Two of these, face to face, box in the battery cell of a toy that gets dropped. Datum: the cell's centre; x along its length, z up, depth from the middle plane, in mm.
- Cell: 52 x 34 x 10, 36 g, wrapped in foam that is 2 thick on its faces and 1.4 on its edges when fitted. A fall at 300 g throws it with 106 N.
- Body posts for 2.6 screws at (±32.5, -10) and (0, 23.5); their seats lie 1.4 behind the middle plane.
- Two body tubes, up to 8.6 across, run front to back at (±32, 5).
- Three cell wires, 1.1 thick, leave at one end at z 14.6, side by side.
- Four more wires of 1.1 run down across the front at x 0 and need holding.
- Room: 13 either side of the middle plane, 19 within 4 of x = 0, but only 9 in front beyond x ±16, where the tabs of the toy's arms lie.
- 120,000 a year.

If both halves are alike, one injection mould serves the whole box, so every feature is placed to work when the tray is turned round. The material is ABS.

The hollow is 54.8 x 36.8 mm and 7 mm deep: half the cell plus its foam. Walls are 1.2 mm thick, with a rounded root at the floor. Three ears, 1.4 mm thick, lie on the rim. Each screw clamps two ears on its post. A cell thrown along the depth loads only the three ears of the tray that it strikes: of the 106 N, each lower ear takes 37 N and the upper one 32 N. Over the 1.3 mm from screw head to wall that bends them with 23 MPa at most, and ABS bears about 40.

The tubes come within the end walls, so each end has a notch 6 mm high that slides over its tube and helps to locate the box. Shallow notches in the rim, 0.8 x 4.4 mm, pair up to let the three wires out at either end. On the back two ribs, 8 mm long, form a slot for the 1.1 mm wires, 0.9 mm wide at its root. The draft opens it to 0.98 mm at the fourth wire, which it squeezes by 0.12 mm. A slot 1 mm wide at its root would squeeze that wire by only 0.02 mm and might let it go. Only the front tray's clip is used.

The part in build123d (millimetres):

```python
"""Cell tray. Half of the cell's box, open to the front about the cell's middle. Its notches slide on the two body tubes.

The origin is the cell's centre, and y runs to the back. Heights in the lists of screws and in CELL_Z and KEY_Z are above the toy's floor, 38 below the cell's centre."""

import math
from build123d import *

RIB, ROOT = 1.2, 0.5  # ribs, and the fillet at the root of a rib or post
DRAFT = 0.6  # degrees, on posts, ribs and hidden seats
LEAN = math.tan(math.radians(DRAFT))
GAP = 0.15  # here only a tolerance for picking edges
LEAD_IN = 0.3
SHELL_CLEAR = 2.9
TUBE_D = 8
FOAM_SET = 2
CLIP_L = 8
CLIP_SLOT = 0.9  # at its root; the draft opens it to 0.98 at the fourth wire, which is 1.1 thick
TORSO_SCREWS = [(-24, 63), (24, 63), (-32, 43), (32, 43)]
KEY_Z = 50.5
CELL = (52, 34, 10)
CELL_Z = 38
EDGE_PAD_SET = 1.4
TRAY_ROOM, TRAY_DEEP = (CELL[0] + 2 * EDGE_PAD_SET, CELL[1] + 2 * EDGE_PAD_SET), CELL[2] / 2 + FOAM_SET
TRAY_WALL, TRAY_EAR_D, TRAY_EAR_T, TRAY_NOTCH_W, TRAY_CLIP_H = 1.2, 6.6, 1.4, 6, 5.5
TRAY_ROOT = TRAY_WALL / 2  # between floor and walls
TRAY_LEAD_WAY, TRAY_LEAD_Z = (0.8, 4.4), 14.6
CELL_SCREWS = [(-32.5, 28), (32.5, 28), (0, 61.5)]


def at_y(y):
    """The plane across the figure at y: sketches on it are in x and z, and extrude toward the front."""
    return Plane.XZ.offset(-y)


def blade(x, z, tip, root, wide, high):
    """A rib along y, wide x high at its tip and growing by the draft toward its root in front."""
    grow = (tip - root) * LEAN
    corner = Plane((x - wide / 2 - grow, root, z - high / 2 - grow))
    return Solid.make_wedge(wide + 2 * grow, tip - root, high + 2 * grow, grow, grow, wide + grow, high + grow, corner)


def wire_clip(x, z, tip, root, long):
    """Two ribs along y, with a slot between them that wires pass along z"""
    with BuildPart() as clip:
        add([blade(x + side * (CLIP_SLOT / 2 + (tip - root) * LEAN + RIB / 2), z, tip, root, RIB, long) for side in (-1, 1)])
        chamfer(clip.edges().filter_by(Axis.Z).group_by(Axis.Y)[-1].sort_by(Axis.X)[1:3], LEAD_IN)
    return clip.part


def tray_room(grow=0):
    """The hollow of a cell tray, that much larger and deeper. Its corners grow with it, so the wall runs evenly round them."""
    with BuildPart() as room:
        with BuildSketch(at_y(TRAY_DEEP + grow)):
            RectangleRounded(TRAY_ROOM[0] + 2 * grow, TRAY_ROOM[1] + 2 * grow, 1 + grow)
        extrude(amount=TRAY_DEEP + grow, taper=-DRAFT)
        fillet(room.edges().group_by(Axis.Y)[-1], TRAY_ROOT + grow)
    return room.part


def tray_lead_ways():
    """A notch in the rim at either end: two trays leave a way for the cell's lead."""
    with BuildPart() as ways:
        with BuildSketch(at_y(0)):
            with Locations((0, TRAY_LEAD_Z)):
                Rectangle(TRAY_ROOM[0] + 4 * TRAY_WALL, TRAY_LEAD_WAY[1])
        extrude(amount=-TRAY_LEAD_WAY[0])
    return ways.part


back = TRAY_DEEP + TRAY_WALL
with BuildPart() as tray:
    add(tray_room(TRAY_WALL))
    with BuildSketch(at_y(0)):
        for x, z in CELL_SCREWS:
            with Locations(Pos(x, z - CELL_Z) * Rot(Z=180 * (x > 0) if x else -90)):
                Circle(TRAY_EAR_D / 2)
                Rectangle(TRAY_EAR_D, TRAY_EAR_D, align=(Align.MIN, Align.CENTER))
                Circle(SHELL_CLEAR / 2, mode=Mode.SUBTRACT)
    extrude(amount=-TRAY_EAR_T)
    fillet(tray.edges(Select.NEW).filter_by_position(Axis.Y, TRAY_EAR_T - GAP, TRAY_EAR_T + GAP), ROOT)
    add(tray_room(), mode=Mode.SUBTRACT)
    chamfer(tray.edges(Select.LAST).group_by(Axis.Y)[0], LEAD_IN)
    add(wire_clip(0, 0, back + TRAY_CLIP_H, back, CLIP_L))
    with BuildSketch(at_y(0)):
        with Locations(*[(x, z - CELL_Z) for x, z in TORSO_SCREWS if z < KEY_Z]):
            Rectangle(TUBE_D + 2, TRAY_NOTCH_W)
    extrude(amount=-back, mode=Mode.SUBTRACT)
    add(tray_lead_ways(), mode=Mode.SUBTRACT)

result = tray.part
```
